This part holds a stage's lead screw along the front edge of the base. We need 60 a year. Datum: the screw's axis at the right end face.

- Base: its top is 14 mm above the axis, and nothing may stand higher. A ledge 15 mm below that top runs from 18 to 38 mm behind the axis, between 12 and 202 mm left of the datum. M5 screws come up through it 23, 101 and 179 mm from the datum, 28 mm behind the axis, and reach 9.5 mm above it.
- Right end: a barrel's spigot, 20 x 13 mm, with a groove 6.5 mm in for an M5 screw point. Thrust is up to 130 N.
- Left end: a 13 x 5 mm bearing. Oil must reach the screw beside it from above.
- Nut set: 18 mm wide, 24 mm long, 9 mm above the axis and 18 mm below it. It travels 152.4 mm, and the housing stops it at both ends.
- A 6 mm plate, 3 to 9 mm behind the axis and from 11.5 mm below it, must pass the left end.
- A moving link runs 18 mm below the axis.

The nut needs 152.4 + 24 = 176.4 mm of channel. With an 8 mm wall on the left and 13.6 mm for the spigot, the housing is 198 mm long. It is milled from aluminium: the channel and the seat are cut from below, and the two bores are cut with the part on end.

The channel is 26 mm wide and open underneath for the nut's foot. Its roof lies 10.5 mm above the axis, which clears the nut by 1.5 mm and leaves 3.5 mm of metal below the base's top. A 15 mm thick flange rests on the ledge with three M5 threads, 10.8 mm deep. The underside ends 16 mm below the axis, 2 mm clear of the link.

An M5 thread from the front meets the spigot's groove and takes the 130 N. A notch in the left wall lets the plate pass with 1 mm to spare. A slanted 2.5 mm hole leads oil from the top to the far end of the screw.

The part in build123d (millimetres):

```python
"""X housing. The origin is the brief's datum, but x points down, y back and z to the right: here UP runs right, DOWN left, LEFT up and RIGHT down.
LEDGE_FRONT, LEDGE_SCREWS, EAR_FRONT, YOKE_Z and X_DRIVE_AT are places in the base's own axes: x right, y back, z up from its top. X_DRIVE_AT is this part's origin there."""

from build123d import *

UP = (0, 0, 1)
DOWN = (0, 0, -1)
LEFT = (-1, 0, 0)
RIGHT = (1, 0, 0)
BACK = (0, 1, 0)
PITCH = {2: 0.4, 2.5: 0.45, 3: 0.5, 4: 0.7, 5: 0.8, 6: 1, 8: 1.25}
SEAT = 0.01  # interference of a bearing in its housing; half as much on its shaft
MILL_R = 3.5  # inside corners left by a 6 mm cutter


def both(half):
    return -half, half


LEDGE_FRONT, LEDGE_DROP = -97, 15  # seat of the X housing
LEDGE_SCREWS = [(x, -87) for x in (24, 102, 180)]
TRAVEL = 152.4
EAR_FRONT = -106
YOKE_T = 6
YOKE_Z = (-48, -25.5)
X_DRIVE_AT = (203, -115, -14)
HOUSING_L, FAR_WALL, CHANNEL_HALF = 198, 8, 13
FAR_BORES = ((13 - SEAT, FAR_WALL - 1), (11.5, FAR_WALL))  # seat and shoulder of a 686 bearing
X_HOUSING, X_HOUSING_CORNER = ((-14, 16), (-19, 38)), 12
OIL_HOLE_D, OIL_HOLE_AT, OIL_HOLE_SLANT = 2.5, (4.5, 3.5 - HOUSING_L), 45  # it leads to the far end of the X screw
NUT_L = 14
NUT_GAP = 2
HALF_NUT_L = 8
NUT_HALF = 9
NUT_SET = NUT_L + NUT_GAP + HALF_NUT_L
CHANNEL = (FAR_WALL - HOUSING_L, FAR_WALL - HOUSING_L + TRAVEL + NUT_SET)
SPIGOT_D = 20
SPIGOT_L = 13
CUT = Mode.SUBTRACT
ACROSS = {"X": Plane.YZ, "Y": Plane.XZ, "Z": Plane.XY}
ALONG = {"X": Vector(RIGHT), "Y": Vector(BACK), "Z": Vector(UP)}
STANDING = (Align.CENTER, Align.CENTER, Align.MIN)


def sketch_plane(axis, at):
    """Square to the axis; sketched in y, z (X), x, z (Y) or x, y (Z)."""
    return Plane(ALONG[axis] * at, ACROSS[axis].x_dir, ACROSS[axis].z_dir)


def block(x, y, z, mode=Mode.ADD):
    with Locations((min(x), min(y), min(z))):
        Box(*(abs(b - a) for a, b in (x, y, z)), align=Align.MIN, mode=mode)


def profile(axis, span, corners, mode=Mode.ADD):
    """An outline extruded over a span; a third number rounds that corner."""
    with BuildSketch(sketch_plane(axis, min(span))) as outline:
        Polygon(*[c[:2] for c in corners], align=None)
        for u, v, radius in (c for c in corners if len(c) == 3):
            fillet(outline.vertices().sort_by_distance((u, v, 0))[0], radius)
    extrude(outline.sketch, abs(span[1] - span[0]), dir=ALONG[axis], mode=mode)


def rounded(axis, span, u, v, radius, mode=Mode.ADD):
    profile(axis, span, [(u[0], v[0], radius), (u[1], v[0], radius), (u[1], v[1], radius), (u[0], v[1], radius)], mode)


def pocket(axis, span, u, v, radius=MILL_R):
    rounded(axis, span, u, v, radius, CUT)


def aim(point, way, across=None):
    """A place whose z points that way."""
    return Plane(point, x_dir=across, z_dir=way).location


def drilled(points, way, *steps):
    """Holes that enter at the points and run that way, in (diameter, depth) steps."""
    with Locations(*[aim(p, way) for p in points]):
        for d, depth in steps:
            Cylinder(d / 2, depth, align=STANDING, mode=CUT)


def tapped(points, way, d, depth, through=False):
    drilled(points, way, (d, depth), *([] if through else [(d - PITCH[d], depth + 2 * PITCH[d])]))


def heading(frame, way=UP):
    return [round(v, 6) for v in (frame * Pos(*way)).position - frame.position]


def housing_bores():
    """The seats of the barrel and of the far bearing, in line."""
    drilled([(0, 0, 0)], DOWN, (SPIGOT_D, -CHANNEL[1]))
    drilled([(0, 0, -HOUSING_L)], UP, *FAR_BORES)


(top, bottom), (front, rear) = X_HOUSING
seat = top + LEDGE_DROP
with BuildPart() as housing:
    profile("Z", (-HOUSING_L, 0), [(top, front, 1), (bottom, front), (bottom, LEDGE_FRONT - X_DRIVE_AT[1] - 0.5), (seat, LEDGE_FRONT - X_DRIVE_AT[1] - 0.5), (seat, rear), (top, rear)])
    profile("X", (top, bottom), [(rear - X_HOUSING_CORNER, 0), (rear, 0), (rear, -X_HOUSING_CORNER)], CUT)
    pocket("X", (-NUT_HALF - 1.5, bottom), both(CHANNEL_HALF), CHANNEL)
    yoke = EAR_FRONT - X_DRIVE_AT[1]
    block((X_DRIVE_AT[2] - YOKE_Z[1] - 1, bottom), (yoke - YOKE_T - 1, yoke + 1), (-HOUSING_L, CHANNEL[0] + MILL_R), CUT)  # the yoke, the brief's 6 mm plate, passes here
    housing_bores()
    tapped([(0, front, -SPIGOT_L / 2)], BACK, 5, -front - 8, through=True)
    with Locations(aim((top, *OIL_HOLE_AT), heading(Rot(0, -OIL_HOLE_SLANT, 0), RIGHT))):
        Cylinder(OIL_HOLE_D / 2, 2 * FAR_WALL, mode=CUT)
    tapped([(seat, y - X_DRIVE_AT[1], x - X_DRIVE_AT[0]) for x, y in LEDGE_SCREWS], LEFT, 5, 10.8)

result = housing.part
```
